- Black cup over the back of a robot's shoulder drive. It is in plain view and also closes the drive.
- Datum: drive axis z, mounting face at z = 0, output toward +z; the torso lies toward -x.
- Drive: 80 mm across, 68 mm long, so its rear face is at z = -68. Three M3 screws on a 72 mm circle, at 0°, 120° and 240°, hold the drive's rear section and clamp whatever lies on it.
- The bracket that carries the drive has a ring at z = 0 and a wall from x = -47 to -41, 58 mm wide, reaching back to z = -56.
- A 3.2 mm cable enters from the -x side at about z = -57.
- The arm's covers turn round the drum with an opening of 87 mm diameter.
- One for each shoulder, 100 a year.

There are only 3.5 mm between the drive and the covers that turn round it. An outside of 84 mm leaves the covers 1.5 mm. A bore of 80.6 mm slips over the drive, and the wall comes out at 1.7 mm. That is enough for a cup that the drive supports from inside.

The end is 2 mm thick, with three 3.4 mm holes for the drive's own screws, so no further fastening is needed. Nylon creeps under a clamped head, so those screws need thread lock. There is a 17 mm hole in the middle, and the outer edge has a 2 mm radius.

On the torso side a window 60 mm wide runs from the open rim back to z = -62. It clears the bracket's wall by 1 mm on each side and lets the cable in. The rim stops 0.5 mm short of the bracket's ring, so the cup always seats on the drive's rear face.

Sintered PA12, painted, suits 100 a year.

The model, in build123d:

```python
"""Shoulder drum."""

import math
from functools import cache
from typing import NamedTuple
from build123d import *

THIN = 2
CLEAR = {2: 2.4, 2.5: 2.9, 3: 3.4, 4: 4.5, 5: 5.5, 6: 6.6, 8: 9}
BOARD_T = 1.6


class Joint(NamedTuple):
    """One size of drive. Its axis is z, it is mounted by the face z = 0, and its output points to +z."""

    size: int
    d: float
    length: float
    bolt: float  # mounting screws: thread, circle, number
    pcd: float
    bolts: int
    ring: float  # thickness of the link's ring, and its bore
    seat: float
    flange: float  # output: diameter, height, pilot, cable bore
    hub: float
    pilot: float
    bore: float
    out_bolt: float
    out_pcd: float
    out_bolts: int
    foot: float  # thickness of the driven link
    reducer: float = 0
    tube: float = 0
    bearing: tuple = (0, 0, 0)
    rotor_seat: float = 0
    rotor: float = 0
    stator: float = 0
    stack: float = 0
    brake: tuple = (0, 0)
    board: float = 0
    board_bolt: float = 0
    nose: float = 0  # how far the reducer's output ring stands ahead of the face; a flange makes up the rest of the hub
    gear: int = 0  # the reducer's catalogue size

    mount_holes = property(lambda j: circle_of(j.pcd, j.bolts, 180 / j.bolts))
    out_holes = property(lambda j: circle_of(j.out_pcd, j.out_bolts, 180 / j.out_bolts))
    rear_holes = property(lambda j: circle_of(j.pcd, j.bolts // 2, 45 if j.bolts == 8 else 0))
    way = property(lambda j: 180 if j.size in (17, 20) else 90)  # where the cables enter the carrier
    clock = property(lambda j: j.way - 180 if j.size < 25 else 0)  # turns the small boards' sockets to that way
    board_pcd = property(lambda j: j.board - 2.4 * j.board_bolt - 2)
    board_holes = property(lambda j: circle_of(j.board_pcd, 3, j.clock))
    socket = property(lambda j: j.board / 2 - 6.3)  # the radius at which the board's sockets stand
    brake_holes = property(lambda j: j.board / 2 - 2.8)  # and the one at which the brake's wires are soldered in
    lead = property(lambda j: 3 if j.size < 25 else 5)  # the motor's three wires
    lead_hole = property(lambda j: circle_of(max(j.brake[0] + 2, j.rotor + 6) + j.lead, 1, 60 + j.clock))  # over the stator, outside the brake
    motor = property(lambda j: 20 if j.size == 17 else j.size)
    shared = property(lambda j: 32 if j.size == 25 else j.motor)  # the size whose rotor shaft, brake, encoders and board it has
    dowel_hole = property(lambda j: circle_of(j.out_pcd, 1, 0))
    dowel = property(lambda j: 4 if j.size > 20 else 3 if j.size > 14 else 2)
    rear = property(lambda j: j.carrier_z - SPIGOT)
    bay = property(lambda j: round(j.pcd - CLEAR[j.bolt] - 2.6))
    output = property(lambda j: round(0.56 * j.reducer))
    carrier_z = property(lambda j: -j.reducer - j.bearing[2] - j.stack - 2)
    brake_z = property(lambda j: j.carrier_z - j.bearing[2] - PRELOAD_GAP - LIP)
    board_z = property(lambda j: j.brake_z - j.brake[1] - 4.5)
    tube_z = property(lambda j: j.board_z - BOARD_T - 4)
    output_ring = property(lambda j: TALL_RING if j.size > 20 else LOW_RING)  # in the small drives a plug slides in under it


SPIGOT = 1.5
PRELOAD_GAP = 0.8
LIP = 1.2
LOW_RING, TALL_RING = 1.5, 2.6  # heights of the encoders' magnet rings; a tall one reaches down to its sensor
S17 = Joint(17, 80, 68, 3, 72, 6, 6, 59, 56, 7, 30, 12, 4, 46, 8, 7, 19.5, 15, (20, 27, 4), 23, 35, 60, 16, (44, 7), 62, 2, 7, 17)
SHOULDER_DRUM_R = 42
ADD = Mode.ADD
CUT = Mode.SUBTRACT
FACING = {"x": Plane.YZ, "y": Plane.XZ, "z": Plane.XY}  # sketches lie in (y, z), (x, z) and (x, y)
ORIGIN = [(0, 0)]


def polar(r, angle):
    return r * math.cos(math.radians(angle)), r * math.sin(math.radians(angle))


def circle_of(d, count, first):
    return [polar(d / 2, first + k * 360 / count) for k in range(count)]


def point(axis, uv, w):
    return Vector({"x": (w, *uv), "y": (uv[0], w, uv[1]), "z": (*uv, w)}[axis])


def outline(corners):
    """A sketch through corners (u, v) or (u, v, radius)."""
    with BuildSketch() as sketch:
        with BuildLine():
            Polyline([c[:2] for c in corners], close=True)
        make_face()
        for u, v, r in (c for c in corners if len(c) > 2):
            fillet(sketch.vertices().sort_by_distance((u, v, 0))[0], r)
    return sketch.sketch


def placed_on(sketch, axis, w):
    return Pos(point(axis, (0, 0), w)) * (FACING[axis] * sketch)


def plate(sketch, axis, a, b, mode=ADD):
    """Extrudes a sketch from a to b along an axis."""
    return extrude(placed_on(sketch, axis, min(a, b)), abs(b - a), dir=point(axis, (0, 0), 1), mode=mode)


def block(x0, x1, y0, y1, z0, z1, mode=ADD, r=0, axis="z"):
    spans = {"x": (x0, x1), "y": (y0, y1), "z": (z0, z1)}
    (u0, u1), (v0, v1) = (spans[k] for k in "xyz" if k != axis)
    return plate(outline([(*c, r) if r else c for c in ((u0, v0), (u1, v0), (u1, v1), (u0, v1))]), axis, *spans[axis], mode)


def turned(profile, axis="z", at=ORIGIN, mode=ADD):
    """Revolves a closed profile of (diameter, place along the axis) at each of the points."""
    face = Face(Wire.make_polygon([point(axis, (d / 2, 0), w) for d, w in profile]))
    solid = Solid.revolve(face, 360, Axis((0, 0, 0), point(axis, (0, 0), 1)))
    add([Pos(point(axis, uv, 0)) * solid for uv in at], mode=mode)


def rod(d, a, b, axis="z", at=ORIGIN, mode=ADD, bore=0):
    turned([(bore, a), (d, a), (d, b), (bore, b)], axis, at, mode)


def drilled(d, a, b, axis="z", at=ORIGIN):
    rod(d, a, b, axis, at, CUT)


def drum(j, r, front, edge):
    """A black cup that covers a drive and serves as its cap."""
    with BuildPart() as part:
        rod(2 * r, -j.length - THIN, front)
        fillet(part.edges().sort_by(Axis.Z)[0], edge)
        drilled(j.d + 0.6, -j.length, front)
        drilled(j.bore + 5, -j.length - THIN, -j.length)
        drilled(CLEAR[j.bolt], -j.length - THIN, -j.length, "z", j.rear_holes)
    return part.part


@cache
def make_shoulder_drum():
    with BuildPart() as part:
        add(drum(S17, SHOULDER_DRUM_R, -0.5, 2))
        block(-60, -25, -30, 30, -S17.length + 6, 10, CUT, 5, "x")
    return part.part


result = make_shoulder_drum()
```
